An incubator needs a small impeller to stir its humid air gently, at 1,500 rpm. It sits on a 6 mm motor shaft with a flat that leaves 5 mm. The flat runs 9 mm back from the shaft's shoulder; in front of the shoulder is an M4 thread 6.5 mm long for a washer and knurled nut.

Take the shoulder as datum. The air inlet, a 52 mm hole, is 8 mm in front. A seal housing is 20 mm behind. The nearest duct wall is 41 mm from the axis. Users lift the duct off, remove the impeller by hand and steam it at 121 °C, and they must not be able to refit it the wrong way round. In use it meets 37 °C, 95 % humidity and ethanol. One per unit, 3,000 units a year.

Steam, moisture and ethanol point to medical polypropylene, injection moulded in one piece. A 72 mm disc leaves 5 mm to the nearest duct wall. At 16 mm overall the impeller ends level with the shaft's shoulder and stays 4 mm clear of the seal housing.

Ten straight radial blades, 1.5 mm thick, stand on a 2 mm disc. They have 0.5° of draft and all pull from one side of the mould.

The bore prevents wrong fitting. Its first 7 mm, on the motor side, are round; the remaining 9 mm have the flat. Turned round, the flat part stops at the end of the shaft's flat and the impeller stands 7 mm proud. That covers the 6.5 mm thread, so the nut cannot be started.

The part in CadQuery (millimetres):

```python
"""Impeller. z = 0 is the disc's face towards the motor; the shaft's shoulder, the brief's datum, lies at z = 16."""

import math

import cadquery as cq

IMPELLER_D = 72
BLADE_HEIGHT = 16
SHAFT = 6
SHAFT_FLAT = 5
HUB_ROUND = 7  # the flat begins so far in: the wrong way round, the impeller stands proud and its nut can't be started


def d_profile(workplane, radius, flat):
    y = math.sqrt(radius**2 - flat**2)
    return workplane.moveTo(flat, -y).threePointArc((-radius, 0), (flat, y)).close()


hub = cq.Workplane("XY").workplane(offset=2).circle(5.2).extrude(BLADE_HEIGHT - 2, taper=0.5)
blades = (
    cq.Workplane("XY")
    .workplane(offset=2)
    .polarArray(27, 0, 360, 10)
    .rect(17, 1.5)
    .extrude(BLADE_HEIGHT - 2, taper=0.5)
)

impeller = cq.Workplane("XY").circle(IMPELLER_D / 2).extrude(2).union(hub).union(blades)

# the feet of the hub and the blades, without the rim of the disc
rim = IMPELLER_D / 2 - 0.2
impeller = impeller.edges(
    cq.selectors.BoxSelector((-rim, -rim, 1.9), (rim, rim, 2.1), boundingbox=True)
).fillet(0.4)

# D-shaped bore, widening by half a degree towards the top
bore_radius = SHAFT / 2 + 0.07
bore_flat = SHAFT_FLAT - SHAFT / 2 + 0.07
widening = BLADE_HEIGHT * math.tan(math.radians(0.5))
bore = d_profile(cq.Workplane("XY"), bore_radius, bore_flat)
bore = d_profile(
    bore.workplane(offset=BLADE_HEIGHT), bore_radius + widening, bore_flat + widening
).loft(combine=False)

round_bore = cq.Workplane(obj=cq.Solid.makeCone(SHAFT / 2 + 0.2, SHAFT / 2 + 0.135, HUB_ROUND))

result = impeller.cut(bore).cut(round_bore)
```
